The front axle of a 150 kg robot rocks on a fore-and-aft pin under a steel box. This part holds the pin's front end. Datum: the pin's axis, midway along the axle's pivot.

- Pin: 20 mm, a close fit, in line with a second support behind the axle.
- The axle with its bush flanges is 40.4 mm long at the pivot and must turn freely; this part's rear face lies 20.5 mm ahead of the datum.
- The box's underside is 48 mm above the pin. Its 3 mm floor has two slots, 14.2 × 8.2 mm, at x = ±41.
- Worst load, one wheel at a kerb: 4.5 kN sideways at the pin, and 727 N along it.
- Exposed to mud and stones. Yearly need: 60.

The sideways load acts 48 mm below the box, so it bends the part in its own plane, where a plate is strong. I use 8 mm S235, laser cut, 112 mm wide at the top and tapering to a rounded end 24 mm below the pin. At the top, 4,500 × 48 = 216 N m gives about 13 MPa. The load along the pin bends the plate the weak way: 727 × 48 over 112 × 8 mm is 29 MPa. The pin presses on its hole with 4,500/(20 × 8) = 28 MPa.

Two tabs, 14 mm wide and 3 mm high, fill the slots and place the plate for welding. Welding moves the hole, so the laser cuts it at 19 mm, not at the finished 20 mm that the program draws, and it is bored and reamed to 20 mm afterwards, in line with the rear support. Tumbling takes off the sharp edges before that, and paint follows with the box.

CAD program (CadQuery, mm):

```python
"""Front cheek. The origin is on the pin's axis at the plate's rear face, 20.5 mm ahead of the brief's datum; x points left, y up and z forward."""

import cadquery as cq

SIDES = (1, -1)  # signs of x
SHEET = 3
PLATE = 8
TAB = 14
BOX_LOW = 226
PIVOT_Z = 178
PIVOT_D = 20
CHEEK_TOP = BOX_LOW - PIVOT_Z
CHEEK_TAB_X = (41, 58)


def cheek(half, tab_x, corner_r):
    plate = (
        cq.Workplane("XY")
        .polyline([*half, *((-x, y) for x, y in half[::-1])])
        .close()
        .moveTo(0, 0)
        .circle(PIVOT_D / 2)
        .extrude(PLATE)
        .edges("|Z")
        .edges("<Y")
        .fillet(corner_r)
    )
    tabs = (
        cq.Workplane("XY")
        .pushPoints([(s * tab_x, CHEEK_TOP) for s in SIDES])
        .rect(TAB, 2 * SHEET)
        .extrude(PLATE)
    )
    return plate.union(tabs)


def make_front_cheek():
    return cheek([(16, -24), (56, CHEEK_TOP)], CHEEK_TAB_X[0], 16)


result = make_front_cheek()
```
